Design the cover of a toy's compartment for four AA cells. By the toy rules it may open only with a tool, and its screw must stay with it.

Datum: the middle of the compartment, on the ledge that the cover rests on.
- The recess is 60.8 mm wide and reaches 16.4 mm up and 18.4 mm down, of which 2 mm is for sliding. A tongue-shaped recess, 11 mm wide, runs on down to 29.5 mm below the datum.
- The surround stands 1.6 mm above the ledge; finish flush.
- Two fixed lips, 5.2 mm wide, at 16 mm each side, span 15.3 to 17.5 mm up. Their undersides are level with the ledge, with open windows beneath, 6.3 mm wide and from 14.85 to 17.25 mm up.
- The screw's boss is 22 mm below the datum, its face 7.3 mm under the ledge, in a pocket 8.4 mm wide. The screw is 2.6 by 12 mm with a 1.9 mm neck 6.6 mm long.
- The cells lie 0.7 mm under the ledge.

200,000 a year, dropped now and then.

Hooks at the top and one screw at the foot are the least that holds a cover shut. I mould it in ABS, 1.6 mm thick, so that it lies flush.

Two hooks, 5.6 mm wide and 1.35 mm thick, reach 1.5 mm under the lips. The plate is notched above them to let the lips in. With the screw out, the cover slides down 2 mm and the hooks come free with 0.5 mm to spare.

The screw sits in a hollow post 7.3 mm long that meets the boss. Its head is sunk 2.3 mm in a 5.6 mm well. Below the head is a throat of 2.3 mm, 1.2 mm long. The 2.6 mm thread can't slip back through it. Behind the throat the bore opens to 2.8 mm for 5.4 mm, just the length of the thread, so the screw backs right out of the boss and stays in the post.

The gate goes at the foot, where the sliding room hides its trace.

The model, in CadQuery:

```python
"""Battery door. Its screw is captive: the thread backs out into the post, and can't pass the hole under the head.
It is drawn where it sits in the toy: the brief's datum is at x = 0, y = 37.9, z = 245; z points up, and y out of the compartment."""

import math
import cadquery as cq

WALL = 1.6
WELL_D = 5.6
SCREW_HOLE = 2.8
CELL_PITCH = 15
BAY_X = 29
BAY_MID = 245
DOOR_Y = 37.9
DOOR_SCREW = (0, 223)
DOOR_TABS = (-16, 16)
DOOR_POST = 8.2
CAPTIVE_NECK = 6.6
CAPTIVE_SUNK = 2.3


def turned(profile):
    """A body of revolution about the screw's axis; profile: (radius, level)."""
    return (
        cq.Workplane("XY", origin=(DOOR_SCREW[0], 0, DOOR_SCREW[1]))
        .polyline(profile)
        .close()
        .revolve(360, (0, 0), (0, 1))
    )


def block(width, depth, height, at):
    """A block centred on x, with its low y and z sides at the point."""
    return cq.Workplane("XY").box(width, depth, height, centered=(True, False, False)).translate(at)


BAY_Z = (BAY_MID - CELL_PITCH, BAY_MID + CELL_PITCH)
DOOR_SEAT = DOOR_Y + WALL - CAPTIVE_SUNK - CAPTIVE_NECK  # where the door's post meets its boss

top, seat = DOOR_Y + WALL, DOOR_Y + WALL - CAPTIVE_SUNK

# The door's outline, as (z, x)
foot, low, high = DOOR_SCREW[1] - 5.3, BAY_Z[0] - 1.2, BAY_Z[1] + 1.2
side = BAY_X + 1.2
outline = (
    cq.Sketch()
    .polygon([
        (foot, -5.3), (low, -5.3), (low, -side), (high, -side),
        (high, side), (low, side), (low, 5.3), (foot, 5.3), (foot, -5.3),
    ])
    .vertices(cq.selectors.BoxSelector((low - 0.5, -6, -1), (low + 0.5, 6, 1)))
    .fillet(1)
    .reset()
    .vertices("<X")
    .fillet(4.5)
    .reset()
    .vertices("<Y or >Y")
    .fillet(2)
    .reset()
)
door = cq.Workplane("ZX", origin=(0, DOOR_Y, 0)).placeSketch(outline).extrude(WALL, taper=2)

for x in DOOR_TABS:
    door = (
        door.union(block(5.6, 1.5, 1.6, (x, DOOR_Y - 1.5, BAY_Z[1] - 1.7)))
        .union(block(5.6, 1.35, 1.9, (x, DOOR_Y - 1.5, BAY_Z[1] - 0.1)))
        .cut(block(6, 2.15, 3.1, (x, DOOR_Y - 0.15, BAY_Z[1] - 0.1)))
    )

post = turned([
    (0, DOOR_Y),
    (DOOR_POST / 2, DOOR_Y),
    (DOOR_POST / 2 - 0.1, seat - 1.4),
    (3.2, seat - 1.4),
    (3.1, DOOR_SEAT),
    (0, DOOR_SEAT),
])

# The head's well, the hole under the head, and the room for the thread
draft = math.tan(math.radians(1))
screw_room = turned([
    (0, top + 1),
    (WELL_D / 2 + (top + 1 - seat) * draft, top + 1),
    (WELL_D / 2, seat),
    (2.3 / 2, seat),
    (2.3 / 2, seat - 1.2),
    (SCREW_HOLE / 2, seat - 1.2),
    (SCREW_HOLE / 2 + (seat - 1.2 - (DOOR_SEAT - 1)) * draft, DOOR_SEAT - 1),
    (0, DOOR_SEAT - 1),
])

result = door.union(post).cut(screw_room)
```
